- Purpose: closes a toy robot's right shin on the side of the other leg, and holds the foot level until someone knocks it.
- Datum: floor under the knee axis, in the joint plane; u back, v up, w outward (−Z), mm. This half lies at negative w.
- Outer half: 4.6 bosses with 1.8 holes, ending at w = 0 at (−6.8, 45) and (19, 66), and at w = −4.4 at (11, 87). The last carries a link eye, w ±3.5, loaded with 120 N.
- Knee (0, 97): thigh pin 4.6 to 4.8, thigh face at w = −8.7.
- Ankle (16, 38): foot tube 7.2 to 7.5, lug face at w = −14.2.
- Foot rib: radius 23.6 about the ankle, from w = 0 inward, with a 0.9 deep V-notch of 45° flanks, 28° below straight ahead. Release at about 0.3 N m; travel 5° and 10°.
- Motor wires: two, 0.9 thick, from the foot to the thigh in the joint plane, through (9.5, 34) and (−4.3, 106).
- 100,000 a year.

The release is the special task here. Rather than add a spring, I mould a finger onto the shell; ABS is springy enough for occasional knocks.

The finger curves about the ankle, 1.8 mm thick, 7 mm wide and about 12 mm long. Its nose, rounded by 0.4 mm, must lift 0.73 mm to leave the notch: strain 3 × 1.8 × 0.73/(2 × 12.3²) = 1.3 %, below the yield of ABS. That takes about 10 N, or 0.2 N m at 23 mm before friction; the release torque is to be tested. In the notch the finger lies unbent, so it does not creep. Sharp inside corners at its root could double the strain there to 2.6 %, past the yield, and start a crack. So both sides of the root have a 0.9 mm radius, half the finger's thickness, which adds only about a fifth: 1.3 × 1.2 = 1.6 %.

The rest is a 1.8 mm shell. Three 7.2 mm tubes receive the outer half's bosses and the screws from this side. The one at the link ends 0.1 mm from the eye and supports its post. The ankle bore is 7.75 mm, in a collar that stops 0.1 mm before the foot's lug.

The part in CadQuery (millimetres):

```python
"""Right shin inner."""

import math
import cadquery as cq

WALL = 1.8
DRAFT = 1
PIN_DRAFT = 0.6
SHUT_DRAFT = 3  # on the edges of windows, along which core and cavity shut on each other
PLAY = 0.25
FAR = 60  # past any moulding
CLEAR_D = 2.6
HEAD_BORE_D = 4.9
BOSS_D, TUBE_D, SEAT_T, SPIGOT_H = 4.6, 7.2, 1.4, 0.8
HIP_Z = 146
THIGH_L = 49
KNEE_Z = HIP_Z - THIGH_L
LEG_X, FOOT_X = 31, 34
ANKLE = (16, 38)  # behind the knee, above the floor
LINK_OFFSET = (11, -10)
LINK_SECTION = (5, 7)
KNEE_R, KNEE_GAP, KNEE_BLOCK_R, KNEE_BLOCK_HALF = 8, 3.3, 10.5, 8.6
SHIN_ROWS = [(26, -11, 24, -12.5, 18.5, 0.95, 0.95), (40, -12.5, 25.5, -13, 19.3, 0.95, 0.95), (54, -13.2, 28, -14.4, 19.8, 0.92, 0.92), (68, -14, 27, -15.6, 18.6, 0.92, 0.9),
             (82, -14.8, 22.5, -16.6, 16.6, 0.95, 0.95), (98, -14.8, 19, -16.7, 15.6, 0.98, 0.98)]
CALF_ROUND = 0.8
SHIN_SIDE = [(-30, 37.9), (6.5, 37.9, 2), (10, 31.4, 2), (40, 31.4), (40, KNEE_Z - KNEE_GAP), (-30, KNEE_Z - KNEE_GAP)]
SHIN_SCREWS = [(-6.8, 45), (19, 66)]
HEEL_STOP = [(22, 32.3), (29, 32.3), (29, 34.3), (22, 38)]
INSTEP, INSTEP_HALF = [(-11.8, 52), (-13.1, 50), (-14, 42, 15), (-16.3, 36), (-15.8, 33), (-12.6, 33), (-11.8, 38)], 7
ANKLE_HALF = 17.2
DETENT_R, DETENT_T, DETENT_WIDTH, DETENT_ANGLE, DETENT_TRACK_R, DETENT_NOTCH = 24.2, 1.8, 7, 28, 23.6, 0.9  # in the notch it lies unbent, so that it cannot creep
DETENT_ROOT_R = DETENT_T / 2  # on both sides of the finger's root, which sharp corners would crack


def tan(degrees):
    return math.tan(math.radians(degrees))


def polar(r, degrees, centre=(0, 0)):
    return (centre[0] + r * math.cos(math.radians(degrees)), centre[1] + r * math.sin(math.radians(degrees)))


def rect(u0, u1, v0, v1):
    return [(u0, v0), (u1, v0), (u1, v1), (u0, v1)]


def outline(corners, w=0, inset=0):
    """A closed outline through corners (u, v) or (u, v, radius) at height w, drawn in by inset."""
    points = [cq.Vector(c[0], c[1], w) for c in corners]
    turn = math.copysign(1, sum(a.cross(b).z for a, b in zip(points, points[1:] + points[:1])))
    ends = []
    for k, corner in enumerate(corners):
        a, b = (points[k] - points[k - 1]).normalized(), (points[(k + 1) % len(points)] - points[k]).normalized()
        p = points[k] + cq.Vector(-a.y - b.y, a.x + b.x, 0) * (turn * inset / (1 + a.dot(b)))
        if len(corner) > 2 and corner[2]:
            r, half = max(corner[2] - inset * math.copysign(1, turn * a.cross(b).z), 0.2), math.acos(a.dot(b)) / 2
            ends.append((p - a * (r * math.tan(half)), p + (b - a).normalized() * (r * (1 / math.cos(half) - 1)), p + b * (r * math.tan(half))))
        else:
            ends.append((p,))
    edges = []
    for here, there in zip(ends, ends[1:] + ends[:1]):
        if len(here) == 3:
            edges.append(cq.Edge.makeThreePointArc(*here))
        edges.append(cq.Edge.makeLine(here[-1], there[0]))
    return cq.Wire.assembleEdges(edges)


def stack(corners, *levels):
    """The outline lofted through levels (w, inset)."""
    return cq.Solid.makeLoft([outline(corners, w, inset) for w, inset in levels], True)


def slab(corners, half, inset=0, draft=DRAFT):
    """The outline on the parting plane, drafted to both sides."""
    lean = inset + half * tan(draft)
    return stack(corners, (-half, lean), (0, inset), (half, lean))


def rim_window(corners, half):
    """A window in the rims of two halves. Its edges lean enough for the steel that forms it to shut on the cavity."""
    return slab(corners, half, 0, SHUT_DRAFT)


def turned(profile, u=0, v=0):
    """A profile (radius, w) revolved about the pull, standing at u, v."""
    return cq.Workplane("XZ", origin=(u, v, 0)).polyline(profile).close().revolve(360, (0, 0, 0), (0, 1, 0)).val()


def peg(at, d, w0, w1, draft=PIN_DRAFT):
    """Diameter d at w0, narrowing toward w1 by the draft; a negative draft widens it."""
    return turned([(0, w0), (d / 2, w0), (d / 2 - abs(w1 - w0) * tan(draft), w1), (0, w1)], *at)


def blended(rows, count):
    """Rows at even steps, on curves that pass through the given ones and never overshoot them."""
    steps = [math.hypot(b[0] - a[0], max(abs(q - p) for p, q in zip(a[1:5], b[1:5]))) for a, b in zip(rows, rows[1:])]
    rates = [[(q - p) / h for p, q in zip(a, b)] for a, b, h in zip(rows, rows[1:], steps)]
    slopes = [rates[0], *([2 * p * q / (p + q) if p * q > 0 else 0 for p, q in zip(a, b)] for a, b in zip(rates, rates[1:])), rates[-1]]
    out = []
    for i in range(count):
        s, k = i * sum(steps) / (count - 1), 0
        while k < len(steps) - 1 and s > steps[k]:
            s, k = s - steps[k], k + 1
        t, h = s / steps[k], steps[k]
        out.append([(1 + 2 * t) * (1 - t) ** 2 * a + t * (1 - t) ** 2 * h * p + t * t * (3 - 2 * t) * b + t * t * (t - 1) * h * q
                    for a, b, p, q in zip(rows[k], rows[k + 1], slopes[k], slopes[k + 1])])
    return out


def inside_of(rows, wall, count):
    """Even rows of the surface that lies wall under that of the given rows."""
    if not wall:
        return blended(rows, count)
    fine, out = blended(rows, 500), []
    first, last = rows[0][0] + wall, rows[-1][0] - wall
    for row in blended(rows, 24):
        v = first + (last - first) * (row[0] - rows[0][0]) / (rows[-1][0] - rows[0][0])
        near = [(r, math.sqrt(max(wall**2 - (r[0] - v) ** 2, 0))) for r in fine if abs(r[0] - v) <= wall + 1e-6]
        out.append([v, *(max(r[i] + d for r, d in near) if i % 2 else min(r[i] - d for r, d in near) for i in range(1, 5)), *row[5:]])
    return blended(out, count)


def section(v, u0, u1, w0, w1, full0, full1, lean, back):
    """The outline across a body at v: a fullness of 0.55 gives an ellipse, 1 nearly a square. Both halves lean in from the parting plane."""
    edges = []
    for high, full in ((w1, full1), (w0, full0)):
        reach = (u1 - u0) / 2 - lean * abs(high)
        points = [cq.Vector(u1, v, 0), cq.Vector((u0 + u1) / 2, v, high), cq.Vector(u0, v, 0)]
        ways = [cq.Vector(-lean * abs(high), 0, high) * (3 * full * back), cq.Vector(-3 * full * reach, 0, 0), cq.Vector(-lean * abs(high), 0, -high) * (3 * full)]
        edges.append(cq.Edge.makeSpline(points, tangents=ways, parameters=[0, 1, 2], scale=False))
    return cq.Wire.assembleEdges(edges)


def body(rows, wall=0, count=14, back=1):
    """A smooth solid along v through rows (v, u0, u1, w0, w1, fullness below and above), drafted from the parting plane."""
    return cq.Solid.makeLoft([section(*r, tan(1.5 * DRAFT), back) for r in inside_of(rows, wall, count)])


def half_shell(form, room, fittings):
    """The half of a hollow body below the parting plane, with its bosses and ribs left standing in the room."""
    beyond = cq.Workplane("XY").box(800, 800, 2 * FAR, centered=(True, True, False)).val()
    return form.cut(room.fuse(beyond).cut(*fittings))


def tube(at, meet):
    return peg(at, TUBE_D, meet + SPIGOT_H, meet - 40, -PIN_DRAFT)


def head_bore(at, meet):
    """The socket for the boss, the screw's hole and the bore for its head."""
    socket, hole, head = (BOSS_D + 0.15) / 2, CLEAR_D / 2, HEAD_BORE_D / 2
    return turned([(0, meet + SPIGOT_H + 0.1), (socket + 0.1, meet + SPIGOT_H + 0.1), (socket, meet), (hole, meet), (hole, meet - SEAT_T), (head, meet - SEAT_T),
                   (head + 40 * tan(PIN_DRAFT), meet - 40), (0, meet - 40)], *at)


def pivot_meet(half):
    """Where the boss of a pivot post ends, if the link that turns on it is twice half wide."""
    return -half - 0.1 - SPIGOT_H


def pivot_bore_r(length):
    return (BOSS_D + PLAY) / 2 + length * tan(PIN_DRAFT)


SHIN_KNEE = (0, KNEE_Z)
LINK_PIN, LINK_MEET = (LINK_OFFSET[0], KNEE_Z + LINK_OFFSET[1]), pivot_meet(LINK_SECTION[1] / 2)
FOOT_W = FOOT_X - LEG_X  # the foot's parting plane, seen from the shin's
SHIN_POSTS = [*[(at, 0) for at in SHIN_SCREWS], (LINK_PIN, LINK_MEET)]


def knee_block(wall=0):
    r, z = KNEE_BLOCK_R, KNEE_Z
    return slab([(-r, z - 8), (-r, z + r, r - 0.2), (2, z + r, 2.2), (6.8, z - 8)], KNEE_BLOCK_HALF - wall, wall)


def shin_form(wall=0):
    skin = body(SHIN_ROWS, wall, 10, CALF_ROUND)
    scallop = peg(SHIN_KNEE, 2 * (KNEE_R + 0.35 + wall), -(KNEE_BLOCK_HALF - 0.05 - wall), -25, -DRAFT)
    return skin.intersect(slab(SHIN_SIDE, 25, wall, PIN_DRAFT)).cut(scallop).fuse(knee_block(wall))


def shin_notches():
    """The link's way out at the top, and the wires' ways at knee and ankle."""
    return [rim_window(rect(6.3, 16, KNEE_Z - 7, KNEE_Z), LINK_SECTION[1] / 2 + 0.6), rim_window(rect(-6.5, -2, KNEE_Z + 6, KNEE_Z + 14), 2), rim_window(rect(7, 12, 28, 38.6), 2)]


def under_ankle(r, degrees, along=0):
    """The place at radius r from the ankle, so many degrees under the way forward, and further down the tangent by along."""
    return polar(along, 270 + degrees, polar(r, 180 + degrees, ANKLE))


def detent_vee(r):
    """The two flanks that nose and notch share, from radius r to their point and back."""
    point = DETENT_TRACK_R - DETENT_NOTCH
    return [under_ankle(r, DETENT_ANGLE, point - r), under_ankle(point, DETENT_ANGLE), under_ankle(r, DETENT_ANGLE, r - point)]


def detent_finger():
    angles, (above, point, below) = range(3, DETENT_ANGLE - 4, 5), detent_vee(DETENT_R)
    back = [under_ankle(DETENT_R + DETENT_T, angle) for angle in (*angles, DETENT_ANGLE + 3.6)]

    def root(r, way):
        """From inside the shin's floor, round the root's radius, to the finger's face at radius r."""
        end, under = r + way * (DETENT_ROOT_R + 0.3), ANKLE[1] - SHIN_SIDE[0][1] - 0.02  # just inside the floor's underside
        return [under_ankle(end, 0, -1), under_ankle(end, 0, under), (*under_ankle(r, 0, under), DETENT_ROOT_R)]

    corners = [*root(DETENT_R, -1), *[under_ankle(DETENT_R, angle) for angle in angles[:-1]], above, (*point, 0.4), below, *back[::-1],
               *root(DETENT_R + DETENT_T, 1)[::-1]]
    return stack(corners, (0, 0), (-DETENT_WIDTH, DETENT_WIDTH * tan(PIN_DRAFT)))


def shin_blank(fittings):
    """One half of the shin with its instep, heel stop, knee bearing and ankle collar."""
    collar_w = FOOT_W - (ANKLE_HALF - 0.1)
    skin_w = SHIN_ROWS[1][3]
    form = shin_form().fuse(slab(INSTEP, INSTEP_HALF), slab(HEEL_STOP, 4), peg(ANKLE, 12.4, collar_w, skin_w + 6, -PIN_DRAFT))
    bore = 2 * pivot_bore_r(3)
    ankle_bore = TUBE_D + PLAY + 2 * (ANKLE_HALF - FOOT_W) * tan(PIN_DRAFT)
    bearings = [peg(SHIN_KNEE, bore + 3, -4, -12, -DRAFT), peg(ANKLE, ankle_bore + 3, skin_w + 5, -25, -DRAFT)]
    shin = half_shell(form, shin_form(WALL), [*fittings, *bearings])
    return shin.cut(*shin_notches(), peg(SHIN_KNEE, bore, -2, -12, 0), peg(ANKLE, ankle_bore, -4, -25, 0))


def make_left_shin_inner():
    shin = cq.Workplane(obj=shin_blank([tube(*post) for post in SHIN_POSTS])).union(detent_finger())
    for post in SHIN_POSTS:
        shin = shin.cut(head_bore(*post))
    return shin


result = make_left_shin_inner().mirror("XY")
```
